We need 200,000 servo housing tops a year, which also mount the servo. z is from its underside, y from its centre, mm.

The middle case ends at z 27.9, outline 41.3 × 20.7; its lip rises to 28.7, set in 0.65. Two of its posts, 2.7 across, reach z 32.9 at x ±7.5, y 0. Screws of 1.4 go down there and at x ±7.5, y ±18.

The bearing, 10 across, lies at y 10, z 36.8 to 39.3, round a 6 mm shaft. Pins of 1.5 end at z 37.9, at y −0.5 and −8.1, and need steadying. Their gears need end stops at z 35.8 and 36.6; the first is 12.06 across and reaches z 36.2, with a recess 4.2 across round its pin for the stop. A 17.1 wheel turns below the bearing, a horn above z 41.

Grommet holes: four of 4.6, open outward, on 50.3 × 10.0, underside z 28. Loads: bearing 25 N, holes 0.5 N m.

The bearing reaches above a flat roof at z 38.2, so a conical boss 2.0 mm high takes its upper end. The seat is 9.97 mm for a press on the outer ring, with about 1 mm of wall round it.

The pin seats end at z 38.1, which would leave 0.1 mm of roof. A rib 1.0 mm high along the centre line covers both, with a swell over the middle pin.

The lid comes down over the 12.06 mm gear, so there is no room for a wall on the inner side of the posts. They are found by slots that are open toward the gears.

At the holes, 0.5 N m is a couple of 0.5 / 0.0503 = 10 N at each end. The tabs are 2.4 mm thick, each with a low rib between its holes.

Glass-filled nylon is stiff enough for walls of 1.3 mm and a 1.2 mm roof. Every hollow opens up or down, so the mould needs no side core. The far end slopes and has a shallow label recess.

The part in CadQuery (millimetres):

```python
"""Lid."""

import math
import cadquery as cq

LENGTH, WIDTH, CORNER = 41.3, 20.7, 2.9
SEAM = 28.0
TOP = 38.2
LID_DRAFT = 2.0
COVER_DRAFT = 1.0
CORE_DRAFT = 0.6
EDGE_R, SMALL_R, BLEND_R = 0.3, 0.2, 0.4
WALL = 1.3
ROOF = 1.2
SKIRT = 0.55
LIP_H = 0.7
LIP_PLAY = 0.1
LEAD_IN, INSIDE_R, ROOM_R = 0.3, 0.3, 0.6
PRESS = 0.03
LOCATE = 0.03
SLOPE_Y, SLOPE = -12.6, 32
BOSS_D, BOSS_TOP_D, BOSS_H, BOSS_R, SHAFT_HOLE = 12.9, 11.4, 2.0, 0.5, 6.2
RIB_W, RIB_H, RIB_END_Y, RIB_DRAFT, SWELL_D = 2.5, 1.0, -10.1, 15, 5.3
LABEL_W, LABEL_L, LABEL_R, LABEL_Y, LABEL_DEPTH = 10.2, 5.6, 0.4, -16.3, 0.2
TAB_SPAN, TAB_W, TAB_T, TAB_R = 55.2, 18.4, 2.4, 0.6
MOUNT_X, MOUNT_Y, MOUNT_D, MOUNT_MOUTH = 10.0, 50.3, 4.6, 2.7  # takes standard servo grommets and eyelets
TAB_RIB_W, TAB_RIB_H, TAB_RIB_SPAN, TAB_RIB_DRAFT = 2.2, 0.8, 50.0, 10
SCREW_X, SCREW_Y = 7.5, 18.0
COUNTERBORE_D = 2.7
TOP_SEAT, SLOPE_SEAT = 37.3, 33.3
LID_CLEAR = 1.6
MIDDLE_CLEAR = 1.5
POST_R = 1.8
DOWEL_D = 2.7
DOWEL_TOP = 32.9
PILASTER_X, PILASTER_W = 6.25, 5.0  # the lid's closed bosses for the two middle screws, forked over the middle case's posts
STAGE_2_CENTRES, STAGE_4_CENTRES = 7.6, 10.5
OUTPUT_Y = 10.0
MIDDLE_Y = OUTPUT_Y - STAGE_4_CENTRES
END_Y = MIDDLE_Y - STAGE_2_CENTRES
END_FLOAT = 0.2
GEAR_TOP = 36.2
GEAR_2_HUB_H = 0.2
GEAR_3_RECESS = 0.6
PIN_D = 1.5
PIN_TOP = 37.9
PIN_BOSS_D = 3.4
MIDDLE_THRUST_Z, END_THRUST_Z = GEAR_TOP - GEAR_3_RECESS + END_FLOAT, GEAR_TOP + GEAR_2_HUB_H + END_FLOAT
BEARING_D = 10.0
BEARING_W = 2.5
OUTER_RING_BORE = 9.0
RING_RELIEF = 0.15
UPPER_BEARING_Z, COLLAR_Z, COLLAR_D = 36.8, 36.7, 12.2
LID_SHOULDER_Z = UPPER_BEARING_Z + BEARING_W
CORNER_SCREWS = [(x, y) for y in (SCREW_Y, -SCREW_Y) for x in (-SCREW_X, SCREW_X)]
MIDDLE_SCREWS = [(-SCREW_X, 0), (SCREW_X, 0)]
TOP_SCREWS, SLOPE_SCREWS = CORNER_SCREWS[:2], CORNER_SCREWS[2:]


def level(z):
    return cq.Workplane("XY", origin=(0, 0, z))


def rounded(width, length, radius):
    return cq.Sketch().rect(width, length).vertices().fillet(radius)


def drafted(plan, z, height, angle):
    """A prism on a level plan, whose sides lean in by angle."""
    inset = height * math.tan(math.radians(angle))
    return cq.Workplane(obj=cq.Solid.makeLoft([plan(z), plan(z + height, inset)], True))


def outline(z, inset=0.0):
    """The case's plan at height z, drawn in by inset."""
    return level(z).placeSketch(rounded(WIDTH - 2 * inset, LENGTH - 2 * inset, CORNER - inset))


def tabs(z, inset=0.0):
    """The plan of the mounting tabs with their four open holes, drawn in by inset."""
    w, l, hole_y = TAB_W / 2, TAB_SPAN / 2, MOUNT_Y / 2
    hole_r, mouth = MOUNT_D / 2, MOUNT_MOUTH / 2
    # centres of the rounded corners between hole and mouth, seen from the hole
    run = mouth + EDGE_R
    rise = math.sqrt((hole_r + EDGE_R) ** 2 - run**2)
    k = (hole_r + inset) / (hole_r + EDGE_R)
    plan = level(z).moveTo(inset - w, TAB_R - l)
    for s in (1, -1):
        plan = plan.lineTo(s * (inset - w), s * (l - TAB_R))
        plan = plan.tangentArcPoint((s * (TAB_R - w), s * (l - inset)), relative=False)
        for x in (-MOUNT_X / 2, MOUNT_X / 2):
            plan = (
                plan.lineTo(s * (x - run), s * (l - inset))
                .tangentArcPoint((s * (x - mouth - inset), s * (l - EDGE_R)), relative=False)
                .lineTo(s * (x - mouth - inset), s * (hole_y + rise))
                .tangentArcPoint((s * (x - k * run), s * (hole_y + k * rise)), relative=False)
                .tangentArcPoint((s * (x + k * run), s * (hole_y + k * rise)), relative=False)
                .tangentArcPoint((s * (x + mouth + inset), s * (hole_y + rise)), relative=False)
                .lineTo(s * (x + mouth + inset), s * (l - EDGE_R))
                .tangentArcPoint((s * (x + run), s * (l - inset)), relative=False)
            )
        plan = plan.lineTo(s * (w - TAB_R), s * (l - inset))
        plan = plan.tangentArcPoint((s * (w - inset), s * (l - TAB_R)), relative=False)
    return plan.close().val()


def rib_plan(z, inset=0.0):
    """The plan of the rib over the gear pins, with its swell, drawn in by inset."""
    half = RIB_W / 2 - inset
    run = RIB_W / 2 + SMALL_R
    rise = math.sqrt((SWELL_D / 2 + SMALL_R) ** 2 - run**2)
    k = (SWELL_D / 2 - inset) / (SWELL_D / 2 + SMALL_R)
    return (
        level(z)
        .moveTo(half, RIB_END_Y)
        .lineTo(half, MIDDLE_Y - rise)
        .tangentArcPoint((k * run, MIDDLE_Y - k * rise), relative=False)
        .tangentArcPoint((k * run, MIDDLE_Y + k * rise), relative=False)
        .tangentArcPoint((half, MIDDLE_Y + rise), relative=False)
        .lineTo(half, OUTPUT_Y)
        .tangentArcPoint((-half, OUTPUT_Y), relative=False)
        .lineTo(-half, MIDDLE_Y + rise)
        .tangentArcPoint((-k * run, MIDDLE_Y + k * rise), relative=False)
        .tangentArcPoint((-k * run, MIDDLE_Y - k * rise), relative=False)
        .tangentArcPoint((-half, MIDDLE_Y - rise), relative=False)
        .lineTo(-half, RIB_END_Y)
        .tangentArcPoint((half, RIB_END_Y), relative=False)
        .close()
        .val()
    )


def room(z, inset=0.0):
    """The plan of the room inside the walls, between the corner posts, drawn in by inset."""
    w, l = WIDTH / 2 - WALL, LENGTH / 2 - WALL
    post_x, post_y = SCREW_X - POST_R, SCREW_Y - POST_R
    corner = [
        (post_x - ROOM_R, l - inset),
        (post_x - inset, l - ROOM_R),
        (post_x - inset, SCREW_Y),
        (SCREW_X, post_y - inset),
        (w - ROOM_R, post_y - inset),
        (w - inset, post_y - ROOM_R),
    ]
    points = corner + [(x, -y) for x, y in reversed(corner)]
    points += [(-x, -y) for x, y in points]
    plan = level(z).moveTo(*points[-1])
    for start, end in zip(points[::2], points[1::2]):
        plan = plan.lineTo(*start).tangentArcPoint(end, relative=False)
    return plan.close().val()


def forks(z, width, height, angle):
    """The lid's two slots for the dowel posts; they are open toward the gears."""
    return level(z).rarray(2 * SCREW_X - DOWEL_D, 1, 2, 1).slot2D(DOWEL_D + width, width).extrude(height, taper=angle)


def flare(height):
    """How much a radius grows over that height, at the draft of the cores."""
    return height * math.tan(math.radians(CORE_DRAFT))


def over_slope(depth):
    """All that lies above the lid's sloped face, lowered by depth."""
    run, fall, drop = 12, math.tan(math.radians(SLOPE)), depth / math.cos(math.radians(SLOPE))
    points = [
        (SLOPE_Y - run, TOP - run * fall - drop),
        (SLOPE_Y + run, TOP + run * fall - drop),
        (SLOPE_Y - run, TOP + run * fall),
    ]
    return cq.Workplane("YZ").polyline(points).close().extrude(WIDTH, both=True)


def socket(y, diameter, mouth, floor):
    """A seat or bore on the upright axis at y, with a lead-in at its mouth."""
    r = diameter / 2
    points = [(0, mouth), (r + LEAD_IN * 0.7, mouth), (r, mouth + LEAD_IN), (r, floor), (0, floor)]
    return cq.Workplane("XZ", origin=(0, y, 0)).polyline(points).close().revolve(360, (0, 0, 0), (0, 1, 0))


def cylinders(places, z, diameter, height):
    """Upright cylinders that stand on height z."""
    return level(z).pushPoints(places).circle(diameter / 2).extrude(height)


boss_top, seat_top, lip_top, tab_rib_top = TOP + BOSS_H, LID_SHOULDER_Z, SEAM + LIP_H, SEAM + TAB_T + TAB_RIB_H

lid = outline(SEAM).extrude(TOP - SEAM, taper=LID_DRAFT).cut(over_slope(0))
lid = lid.edges().filter(lambda e: e.BoundingBox().zmin > SEAM + 1).fillet(EDGE_R)

# Mounting tabs, each with two open holes, rounded edges, a blend into the end wall and a rib
plate = drafted(tabs, SEAM, TAB_T, COVER_DRAFT).faces(">Z").edges().fillet(SMALL_R)
lid = lid.union(plate)
lid = (
    lid.edges()
    .filter(
        lambda e: abs(e.Center().z - SEAM - TAB_T) < 0.001
        and abs(e.Center().y) < LENGTH / 2
        and abs(e.Center().x) < TAB_W / 2 - 0.5
    )
    .fillet(BLEND_R)
)
lid = lid.union(level(SEAM + TAB_T).slot2D(TAB_RIB_SPAN, TAB_RIB_W, 90).extrude(TAB_RIB_H, taper=TAB_RIB_DRAFT))
lid = (
    lid.edges()
    .filter(lambda e: abs(e.Center().z - tab_rib_top) < 0.01 and e.BoundingBox().ylen > 0.5)
    .fillet(SMALL_R)
)

# Boss over the upper bearing, blended at its foot, and the rib over the gear pins
boss = cq.Workplane(obj=cq.Solid.makeCone(BOSS_D / 2, BOSS_TOP_D / 2, BOSS_H, cq.Vector(0, OUTPUT_Y, TOP)))
lid = lid.union(boss.faces(">Z").edges().fillet(BOSS_R))
lid = (
    lid.edges("%CIRCLE")
    .filter(lambda e: abs(e.Center().z - TOP) < 0.01 and abs(e.radius() - BOSS_D / 2) < 0.01)
    .fillet(EDGE_R)
)
rib = drafted(rib_plan, TOP, RIB_H, RIB_DRAFT).faces(">Z").edges().fillet(SMALL_R)
lid = lid.union(rib)

# Recess for the name label
label = (
    cq.Workplane("XY", origin=(0, LABEL_Y, SEAM))
    .placeSketch(rounded(LABEL_W, LABEL_L, LABEL_R))
    .extrude(TOP - SEAM)
    .intersect(over_slope(LABEL_DEPTH))
)
lid = lid.cut(label)

# Gear room with its posts, pin bosses and bearing collar
hollow = drafted(room, lip_top, TOP - ROOF - lip_top, LID_DRAFT).cut(over_slope(ROOF))
hollow = hollow.edges().filter(lambda e: e.BoundingBox().zmin > lip_top + 1).fillet(INSIDE_R / 2)
pilaster_outer_x = WIDTH / 2 - SKIRT - 2 * LIP_PLAY - 0.2
for side in (-1, 1):
    hanging = cq.Plane((side * (PILASTER_X + pilaster_outer_x) / 2, 0, TOP - ROOF), (1, 0, 0), (0, 0, -1))
    hollow = hollow.cut(
        cq.Workplane(hanging)
        .placeSketch(rounded(pilaster_outer_x - PILASTER_X, PILASTER_W, INSIDE_R))
        .extrude(TOP - ROOF - lip_top, taper=CORE_DRAFT)
    )
hollow = (
    hollow.cut(cylinders([(0, MIDDLE_Y)], MIDDLE_THRUST_Z, PIN_BOSS_D, 2 * ROOF))
    .cut(cylinders([(0, END_Y)], END_THRUST_Z, PIN_BOSS_D, 2 * ROOF))
    .cut(cylinders([(0, OUTPUT_Y)], COLLAR_Z, COLLAR_D, ROOF))
)
lid = lid.cut(hollow)
lid = lid.cut(outline(SEAM, SKIRT).extrude(LIP_H, taper=LID_DRAFT))

# Forks that find the dowel posts before the bearing and the pins enter
fork_w = DOWEL_D + LOCATE + 2 * flare(DOWEL_TOP - lip_top)
lid = lid.cut(forks(lip_top, fork_w, DOWEL_TOP - lip_top, CORE_DRAFT))
lid = lid.cut(forks(lip_top, fork_w + 2 * LEAD_IN, 2 * LEAD_IN, 30))

# Tight seat for the upper bearing, relieved over its inner ring, and sliding seats for the pins
lid = lid.cut(socket(OUTPUT_Y, BEARING_D - PRESS, COLLAR_Z, seat_top))
lid = lid.cut(cylinders([(0, OUTPUT_Y)], seat_top, OUTER_RING_BORE, RING_RELIEF))
lid = lid.cut(cylinders([(0, OUTPUT_Y)], seat_top, SHAFT_HOLE, boss_top - seat_top))
for y, thrust in ((MIDDLE_Y, MIDDLE_THRUST_Z), (END_Y, END_THRUST_Z)):
    lid = lid.cut(socket(y, PIN_D + LOCATE, thrust, PIN_TOP + END_FLOAT))

# Counterbored screw holes
for places, seat in ((TOP_SCREWS, TOP_SEAT), (SLOPE_SCREWS, SLOPE_SEAT)):
    lid = lid.cut(cylinders(places, seat, COUNTERBORE_D, TOP - seat))
    for x, y in places:
        lid = lid.cut(
            cq.Workplane(obj=cq.Solid.makeCone(LID_CLEAR / 2 + 0.1, LID_CLEAR / 2, seat - SEAM, cq.Vector(x, y, SEAM)))
        )
lid = lid.cut(cylinders(MIDDLE_SCREWS, TOP_SEAT, COUNTERBORE_D, TOP - TOP_SEAT))
lid = lid.cut(cylinders(MIDDLE_SCREWS, DOWEL_TOP, MIDDLE_CLEAR, TOP_SEAT - DOWEL_TOP))

result = lid
```
